The bottom of a steering joint's socket needs closing for good. Take the centre of the closing piece's outer face as datum.

- It enters a 47 mm recess and lies on a step round a 42 mm bore. The corner between recess and step has a 0.4 mm radius.
- The housing's soft steel lip, 1.5 mm thick, is then rolled over the outer edge, down to a 41 mm mouth. The lip's outer fibres may stretch 40% at most.
- Inside, a disc spring stands on it at 40 mm diameter with 875 N.
- A hard push brings the foot of a hardened cup down on it, a ring of 12 to 20 mm diameter, with 5 kN in all.
- A grease nipple with a 1/4-28 taper thread, 4.5 mm long, screws in at the centre from outside.
- Mud and rain reach the outer face.

Quantity: 50,000 a year, as cheap as possible.

A flat disc blanked from stock plate is the cheapest answer, so the plate's thickness is the main choice. At 4.76 mm it holds all 4.5 mm of the nipple's thread. Under 5 kN, bending is about 160 MPa in the plate and roughly twice that at the hole, 320 MPa. S355 takes 355 MPa, so the margin is small but there. At 3 mm the plate itself would reach 400 MPa.

The diameter is 46.7 mm, which drops into the recess with 0.3 mm of play. The outer edge has a 1.2 mm radius. A 1.5 mm lip rolled round it stretches 1.5 / 3.9 = 38%; a 1 mm radius would give 43%, over the limit. The inner edge has a 0.4 mm round that leads it into the recess and keeps it off the radius in the corner, so that it lies flat on the step.

Edge, hole, countersink and thread are done in one chucking, with the round edge and the countersink both on the outer face. Zinc plating protects it from the wet.

The part in CadQuery (millimetres):

```python
"""Cover."""

import cadquery as cq

INCH = 25.4
LIP_D = 50
LIP_EDGE = 2.7
LIP_T = 1.5
STEP_D, STEP_CORNER = LIP_D - 2 * LIP_T, 0.4
COVER_D, COVER_T = STEP_D - 0.3, 4.76  # 3/16 plate takes the nipple's whole thread and the cup's blows
COVER_EDGE, COVER_SINK_D = LIP_EDGE - LIP_T, 6.8  # the lip is rolled round this edge
NIPPLE_D = 0.25 * INCH

result = (
    cq.Workplane("XY")
    .circle(COVER_D / 2)
    .extrude(COVER_T)
    .faces("<Z")
    .edges()
    .fillet(COVER_EDGE)
    .faces(">Z")
    .edges()
    .fillet(STEP_CORNER)
    .faces("<Z")
    .workplane(origin=(0, 0, 0))
    .cskHole(NIPPLE_D, COVER_SINK_D, 90)
)
```
